Dust must not get in where a hollow metal connector hood stands on its mounting plate, on top of a router spindle. The joint has to meet IP54.

All positions are from the middle of the hood's main footprint, which is 26 mm wide and 33 mm long. "Forward" means away from the plug. The plate has a window for six motor leads, 22 mm wide and 19 mm long with 7 mm corner radii, centred 0.5 mm forward. The hood's side walls are about 2.5 mm thick at the sole. Four M3 screws come up through the plate into the hood, 9.5 mm either side of the centre line and 13 mm in front of and behind the middle.

With the screws tight, the two metal faces are 0.8 mm apart. The joint is opened only for repairs. Please design the seal for that gap; we need 3,000 a year.

There is little width to seal on: between the plate's 22 mm window and the hood's 26 mm outside, only about 2 mm remains at each side. A cord in a groove would leave hardly any metal beside it, so I chose a flat gasket that uses the whole strip.

It is 1 mm nitrile sheet, squeezed to the 0.8 mm gap, or by 20%. A steel-rule die cuts it complete.

The outline is 26 × 33 mm, like the hood's main footprint. The window repeats the plate's, 22 × 19 mm with 7 mm corners and 0.5 mm forward of the middle. A smaller one would let loose rubber reach in among the leads.

Four 3.4 mm holes clear the M3 screws. The window's large corner radii pay off here: they leave at least 2.7 mm of rubber between hole and window. From each hole to the outer edge there is 1.8 mm. The screws also locate the gasket, so it needs no other holes.

The part in build123d (millimetres):

```python
"""Hood gasket."""

from build123d import *

CLEAR = {3: 3.4, 4: 4.5, 5: 5.5}  # ISO 273 clearance holes
GASKET_T = 1
WINDOW_Y, WINDOW_W, WINDOW_L, WINDOW_R = 30.5, 22, 19, 7
HOOD_Y = 13.5
HOOD_W = 26
HOOD_L = 33
HOOD_SCREWS = [(x, y) for x in (-9.5, 9.5) for y in (3.5, 29.5)]

with BuildPart() as gasket:
    with BuildSketch():
        RectangleRounded(HOOD_W, HOOD_L, 1)
        with Locations((0, WINDOW_Y - HOOD_Y - HOOD_L / 2)):
            RectangleRounded(WINDOW_W, WINDOW_L, WINDOW_R, mode=Mode.SUBTRACT)
        with Locations(*[(x, y - HOOD_L / 2) for x, y in HOOD_SCREWS]):
            Circle(CLEAR[3] / 2, mode=Mode.SUBTRACT)
    extrude(amount=GASKET_T)

result = gasket.part
```
